- Job: hide and close the screw rows at a turning joint of a walking robot's leg.
- Datum: the joint's split plane and axis.
- On one side a link, 114 mm across, steps down to 112.4 mm over the last 10.2 mm before the split.
- On the other side a part no larger than 112.4 mm turns under the band, by up to ±170° and at up to 180°/s. Where it is a link too, its step is the same.
- Flat screw heads lie just under the 112.4 mm surface, 5.5 mm either side of the split.
- The band should end flush with the 114 mm skin and touch only the first link.
- It goes on after the leg is complete, and must come off for access to the screws.
- No load; dry rooms. Six a year.

The leg is already closed when the band goes on, so a full ring can't be slid over it. I make an open one: a strip of 5052-H32, laser-cut and rolled to 359°, which leaves a slit of about 1 mm.

The step is 0.8 mm deep. A 0.5 mm strip with its outside at 114 mm is flush and leaves 0.3 mm beneath. On the fixed side peelable tape fills that gap; on the other side it is running clearance.

At 19.4 mm wide, the strip has 0.5 mm at each edge of a 20.4 mm groove and covers both screw rows.

To pass over the joint sideways it must open to a radius of about 77 mm. Opened evenly, that bends it by 70,000 × 0.25 × (1/57 − 1/77) = 80 MPa, well inside the elastic range, so it springs back round.

The model, in FreeCAD:

```python
"""Thigh band."""

import FreeCAD as App
import Part
from FreeCAD import Vector

THIGH_R = 57
LAND = 10.2  # the step under a band ends here
BAND_W = 2 * LAND - 1
BAND_T = 0.5
BAND_TURN = 359

r = THIGH_R

section = Part.Face(Part.makePolygon([
    Vector(r - BAND_T, 0, -BAND_W / 2),
    Vector(r - BAND_T, 0, BAND_W / 2),
    Vector(r, 0, BAND_W / 2),
    Vector(r, 0, -BAND_W / 2),
    Vector(r - BAND_T, 0, -BAND_W / 2),
]))
ring = section.revolve(Vector(0, 0, 0), Vector(0, 0, 1), BAND_TURN)

result = ring
Part.show(result)
```
